Three equal gears in line tilt a camera; this pin carries the middle one. Distances run outward from the housing's face, in mm.
- Housing, anodised aluminium: a 9 mm blind hole, 5.5 deep, with a 0.3 chamfer.
- Brass gear: 6 mm bore with a 0.3 chamfer toward the housing, 5 wide, from 0.5 to 5.5. A cover lies at 6.
- Each neighbour gear pushes the middle one with up to 56 N, both in the same direction.
- It turns at 5 rpm, back and forth, in a dry, sealed room that is seldom opened.
- 40 a year.

One end has to turn and the other has to grip. The gear is narrow and its bore small, so I press the pin into the gear and let the larger end turn in the housing. Greased when it is put in, bronze runs well in the anodised hole without a separate bush.

The gear's two neighbours load it with 112 N in all. Between its own chamfer and the hole's, the journal bears on 8.96 × 4.7 mm, and that is 2.7 MPa on average. The load overhangs the face by 3 mm, so the hole's edge sees several times that, which bronze still bears at 5 rpm.

The journal is 0.04 under its hole. It is 5.8 long, so with its shoulder 0.5 outside the face it ends 0.2 short of the bottom. The shoulder sets the gear's place, clear of the housing. The 6.015 mm seat beyond it grips the gear over 4.4 mm, between the chamfers, and ends flush, 0.5 short of the cover. Both diameters are turned in one chucking, so the gear runs true.

The seat's interference is small because the gear measures only 15.5 mm over its roots. By an elastic sum, 0.04 of interference would bring the brass at the bore to about 600 MPa (von Mises), and it yields at about 310. So the seat is drawn 0.015 over a 6 mm bore, and is turned 0.01 to 0.02 over the gear's bore, as measured: that brings 300 MPa at most, and at a friction of 0.1 it still holds about 1.8 N m at the least, far more than the journal's drag.

The part in OpenSCAD (millimetres):

```openscad
// Idler pin. z = 0 is its shoulder, 0.5 outside the housing's face, and z points outward.

$fn = 96;

RUNNING = 0.04;  // off a journal that turns in its hole
PRESS = 0.015;  // on the seat, which is turned 0.01 to 0.02 over the gear's bore, as measured
TILT_FACE = 5;
IDLER_D = 9;
JOURNAL = 5.8;  // the journal's length
CHAMFER = 0.3;  // at both ends

run = (IDLER_D - RUNNING) / 2;
press = (6 + PRESS) / 2;

module pin() {
    rotate_extrude()
        polygon([
            [0, -JOURNAL],
            [run - CHAMFER, -JOURNAL],
            [run, -JOURNAL + CHAMFER],
            [run, 0],
            [press, 0],
            [press, TILT_FACE - CHAMFER],
            [press - CHAMFER, TILT_FACE],
            [0, TILT_FACE]
        ]);
}

pin();
```
